Just below a humanoid's left elbow a pair of silver half covers encloses a steel yoke; this is the half on the body's side. Distances are from the elbow's axis, in the arm's middle plane, where the two halves meet: the yoke has ears 10 mm thick centred on that plane, with 3.4 mm holes 15 mm forward and 39 mm back, 122 mm down, and the outer half has posts for 2.9 mm tapping screws on their far side. The upper arm holds the elbow's drive in a round collar, 34 mm in radius about the axis, and the drive's cap ends 31.5 mm toward the body; the arm's cover closes over it with a boss 34 mm in radius, which stands from 31 to 38 mm toward the body. The forearm folds up to 145 degrees forward against that arm, and 85 degrees back; below, a round forearm cover starts 130 mm down and rolls 150 degrees each way about a line 12 mm behind the axis. Indoor use, 300 a year.

Clearance at the fold shapes this cover more than strength does. It is moulded in PC-ABS with a 2 mm wall, drawn straight toward the body, and painted to match.

The drive reaches through this shell into the boss, so the top is cut right through about the elbow's axis, at a radius that draft widens from 35.8 mm at the shell's side to 36.4 mm at the middle plane. That keeps a gap of at least 1 mm all the way round the swing. A second round cut, 30 mm in radius and centred 38 mm forward and 46 mm down, hollows the front edge where the upper arm comes in at full bend.

The shell ends 129 mm down, 1 mm above the forearm's cover, with a nearly round section there centred on the roll line.

Two wells with 2 mm floors stand on the yoke's ears. A 22 mm tapping screw passes floor and ear, and its last 10 mm bites in the outer half's post, so the same two screws close the pair and all heads are on the body's side.

The part in build123d (millimetres):

```python
"""Left inner elbow cover."""

import functools
import math
from bisect import bisect
from dataclasses import dataclass
from itertools import accumulate
from build123d import *

CLEARANCE = {2: 2.4, 2.5: 2.9, 3: 3.4, 4: 4.5, 5: 5.5, 6: 6.6}  # ISO 273, medium
LEFT, RIGHT = 1, -1
BACK = 1
INNER = -1
OUTER = 1
X = Vector(1, 0, 0)
Z = Vector(0, 0, 1)
ELBOW = Vector(0, -12, -274)
ARM_TWIST_FACE = -129
ELBOW_FACE = 24
THIN_WALL = 2
DRAFT = 2
RIM_GAP = 0.2  # each half shell stands so far off the parting
ELBOW_ROWS = [(ARM_TWIST_FACE, -24, 48, -36, 36, 2.1), (-95, -21, 46, -34, 36, 2.4), (-55, -16, 42, -32, 37, 3), (-18, -17, 27, -28, 37, 4)]  # z, y, x
ELBOW_CHEEK, ELBOW_WIDTH = 34, 37  # radius, and reach to each side
ELBOW_SCALLOPS = [(0, 0, ELBOW_CHEEK + 1.5), (-38, -46, 30)]
YOKE_FOOT = 12
YOKE_EAR = 27
EAR_THICKNESS = 10
WELL, WELL_FLOOR, POST, POST_PILOT = 3.2, 2, 2.9, 2.5  # screw wells and posts of the covers


def sin(degrees):
    return math.sin(math.radians(degrees))


def cos(degrees):
    return math.cos(math.radians(degrees))


def handed(side):
    """Feature: the right side's piece is the mirror image of the left's."""
    if side == RIGHT:
        mirror(about=Plane.YZ, mode=Mode.REPLACE)


CUT = Mode.SUBTRACT


def half_section(row, half, slope, past, points):
    """(along, across, pull) points round one half of a row, and the directions in which it leaves and meets the parting."""
    along, start, end, low, high, fullness, lean_by = row
    middle, width, height = (start + end) / 2, (end - start) / 2, (high if half > 0 else -low) + past
    lean = min(slope * height, 0.6 * width)
    turns = [k * math.pi / 400 for k in range(401)]
    rise = [math.sin(t) ** (2 / fullness) if 0 < k < 400 else 0 for k, t in enumerate(turns)]
    fine = [((width - lean * r) * math.copysign(abs(math.cos(t)) ** (2 / fullness), math.cos(t)), height * r - past) for t, r in zip(turns, rise)]
    run = [0, *accumulate(math.dist(a, b) for a, b in zip(fine, fine[1:]))]
    spots = [(bisect(run, s := run[-1] * k / points) - 1, s) for k in range(1, points)]
    even = [fine[0], *([a + (b - a) * (s - run[i]) / (run[i + 1] - run[i]) for a, b in zip(fine[i], fine[i + 1])] for i, s in spots), fine[-1]]
    pace = run[-1] / points / math.hypot(lean, height)
    ways = [(-lean * pace * sin(lean_by), -lean * pace * cos(lean_by), up * half * height * pace) for up in (1, -1)]
    return [(along + a * sin(lean_by), middle + a * cos(lean_by), half * h) for a, h in even], ways


def rounded_end(row, depth, how):
    """Rows that close an end over that depth: a "dome", or a "barrel" about the pull."""
    along, start, end, low, high, *rest = row
    middle, out = (start + end) / 2, []
    for f in (0.12, 0.2, 0.3, 0.4, 0.5, 0.6, 0.7, 0.8, 0.87, 0.93, 0.97, 0.99, 1):
        g = f if how == "dome" else 1 - 0.4 * (1 - f) ** 2
        out.append((along + depth * (1 - math.sqrt(1 - f * f)), middle + (start - middle) * f, middle + (end - middle) * f, low * g, high * g, *rest))
    return out


def even_rows(rows, pace):
    """Rows at even steps, on curves that pass through the given ones and never overshoot them."""
    steps = [math.hypot(b[0] - a[0], max(abs(v - u) for u, v in zip(a[1:5], b[1:5]))) for a, b in zip(rows, rows[1:])]
    rates = [[(v - u) / h for u, v in zip(a, b)] for a, b, h in zip(rows, rows[1:], steps)]
    slopes = [rates[0], *([2 * p * q / (p + q) if p * q > 0 else 0 for p, q in zip(a, b)] for a, b in zip(rates, rates[1:])), rates[-1]]
    out, count = [], max(round(sum(steps) / pace), 8)
    for i in range(count):
        s, k = i * sum(steps) / (count - 1), 0
        while k < len(steps) - 1 and s > steps[k]:
            s, k = s - steps[k], k + 1
        t, h = s / steps[k], steps[k]
        out.append([(1 + 2 * t) * (1 - t) ** 2 * a + t * (1 - t) ** 2 * h * p + t * t * (3 - 2 * t) * b + t * t * (t - 1) * h * q
                    for a, b, p, q in zip(rows[k], rows[k + 1], slopes[k], slopes[k + 1])])
    return out


def neighbours(rows):
    return [(rows[max(k - 1, 0)], rows[min(k + 1, len(rows) - 1)]) for k in range(len(rows))]


def laid_rows(rows, wall, ends, pace):
    """The rows of the outside, or of the room a wall further in. An open end runs on a little, to be trimmed."""
    rows = [(*row, 0)[:7] for row in rows]
    rows = [(r[0], *(r[i] + wall * min(math.hypot(1, (b[i] - a[i]) / (b[0] - a[0])), 3) * (1 if i % 2 else -1) for i in range(1, 5)), *r[5:])
            for r, (a, b) in zip(rows, neighbours(rows))]
    for inward, how in zip((1, -1), ends):
        first, *rest = rows[::inward]
        first = (first[0] + inward * (wall if how else -1 if wall else -2), *first[1:])
        rows = ((rounded_end(first, inward * (how[0] - wall), how[1]) if how and how[0] else [first]) + rest)[::inward]
    return even_rows(rows, pace)


def skin(rows, axes, half, wall=0.0, ends=(None, None), pace=12, points=12, relief=None):
    """One half of a smooth body through the rows; with a wall, the room inside it, which reaches 1 past the parting.
    axes names the directions along, across and of the pull. An end is open (None), or (depth, "dome", "barrel" or "flat")."""
    def placed(p):
        return Vector(*(p[axes.index(axis)] for axis in "xyz"))

    rows, curves = laid_rows(rows, wall, ends, pace), []
    for row, (a, b) in zip(rows, neighbours(rows)):
        steep = min(math.hypot(1, max(abs(b[1] - a[1]), abs(b[2] - a[2])) / (b[0] - a[0])), 3)
        spots, ways = half_section(row, half, steep * sin(DRAFT), bool(wall), points)
        if relief:
            spots[1:-1] = [(s, t, h + half * relief(s, t)) for s, t, h in spots[1:-1]]
            slant = half * sin(1) * (rows[0][0] + rows[-1][0] - 2 * row[0]) / (rows[-1][0] - rows[0][0])  # draft on the two ends
            spots, ways = ([(s + slant * h, t, h) for s, t, h in group] for group in (spots, ways))
        curves.append(Edge.make_spline([placed(p) for p in spots], [placed(w) for w in ways], parameters=list(range(points + 1)), scale=False))
    outside = Shell.make_loft([Wire([curve]) for curve in curves]).face()
    rims = sorted(outside.edges(), key=lambda edge: half * (edge @ 0.5).dot(placed((0, 0, 1))))
    chords = [Edge.make_line(edge @ 0, edge @ 1) for edge in rims[2:]]
    flats = [Face(Wire([edge, chord])) for edge, chord in zip(rims[2:], chords)]
    return Solid(Shell([outside, *flats, Face(Wire(rims[:2] + chords))])).fix()


def rod(start, along, length, radius, taper=0.0):
    """A cylinder from that point, or a cone that widens by the angle."""
    plane = Plane(start, z_dir=along)
    return Solid.make_cone(radius, radius + length * sin(taper) / cos(taper), length, plane) if taper else Solid.make_cylinder(radius, length, plane)


def box(x=(-300, 300), y=(-300, 300), z=(-600, 600)):
    (x0, x1), (y0, y1), (z0, z1) = sorted(x), sorted(y), sorted(z)
    return Solid.make_box(x1 - x0, y1 - y0, z1 - z0, Plane((x0, y0, z0)))


def drum(centre, along, radius, reach, wall, edge=4):
    """A round, drafted swelling that stands on the parting; with a wall, the room inside it."""
    past = bool(wall)
    cone = rod(centre + along * (reach - wall), -along, reach - wall + past, radius - wall, DRAFT)
    return cone.fillet(edge - wall, [cone.edges().filter_by(GeomType.CIRCLE).sort_by(SortBy.RADIUS)[0]])


def elbow_body(half, wall):
    body = skin(ELBOW_ROWS, "zyx", half, wall)
    return body + drum(Vector(), X, ELBOW_CHEEK, ELBOW_WIDTH + 1, wall, 7) if half == OUTER else body


def pair(x, z, span):
    return [(x - span / 2, z), (x + span / 2, z)]


@dataclass(frozen=True)
class Half:
    """A moulded half shell. Its openings run out to the parting; its windows, and its screw wells, are formed from outside.
    Wells and posts are given by the points where they stand on the frame."""
    body: object
    pull: Vector
    wall: float
    openings: list
    wells: list = ()
    posts: list = ()
    windows: list = ()
    ribs: list = ()

    def layer(self, depth):
        return self.body(round(sum(self.pull)), depth).translate(self.pull * RIM_GAP)

    @functools.cached_property
    def outside(self):
        return self.layer(0)

    @functools.cached_property
    def room(self):
        bosses = [rod(at, self.pull, 90, WELL + 1.5, 0.7) for at in self.wells]
        bosses += [rod(at, self.pull, 90, POST, 0.8) - rod(at, self.pull, 24, POST_PILOT / 2, -0.6) for at in self.posts]
        return self.layer(self.wall).cut(*bosses, *self.ribs)

    @functools.cached_property
    def recesses(self):
        return [*self.windows, *(rod(Vector(at) + self.pull * WELL_FLOOR, self.pull, 90, WELL, 0.7) + rod(at, self.pull, WELL_FLOOR, CLEARANCE[3] / 2) for at in self.wells)]


@functools.cache
def moulded(shell, half):
    form = shell(half)
    with BuildPart() as cover:
        add(form.outside)
        for tool in (form.room, *form.openings, *form.recesses):
            add(tool, mode=CUT)
    return cover.part


def beyond(at, outward, pull):
    """What trims an open end: all beyond that point, with draft."""
    normal = outward * cos(0.6) + pull * sin(0.6)
    return Plane(at, z_dir=normal, x_dir=outward.cross(pull)).location * box((-150, 150), (-150, 150), (0, 30))


def scallop(pull, reach, y, z, radius):
    """A round opening from the parting, where the next link swings."""
    return rod(Vector(0, y, z) + pull * reach, -pull, reach + 2, radius, 1)


def ear_fixing(half, points):
    """One screw goes through a well, an ear of the frame, and into the post of the other half."""
    return {"wells" if half == BACK else "posts": points}


def elbow_shell(half):
    pull, reach = X * half, ELBOW_FACE if half == OUTER else 50
    return Half(elbow_body, pull, THIN_WALL, [beyond(Z * ARM_TWIST_FACE, -Z, pull), *(scallop(pull, reach, *place) for place in ELBOW_SCALLOPS)],
                **ear_fixing(-half, [(half * EAR_THICKNESS / 2, y, z) for y, z in pair(-ELBOW.Y, ARM_TWIST_FACE + YOKE_FOOT / 2 + 1, 2 * YOKE_EAR)]))


side = LEFT
shell = elbow_shell
half = INNER
side = side

shape = moulded(shell, half)
with BuildPart() as part:
    add(shape)
    handed(side)

result = part.part
```
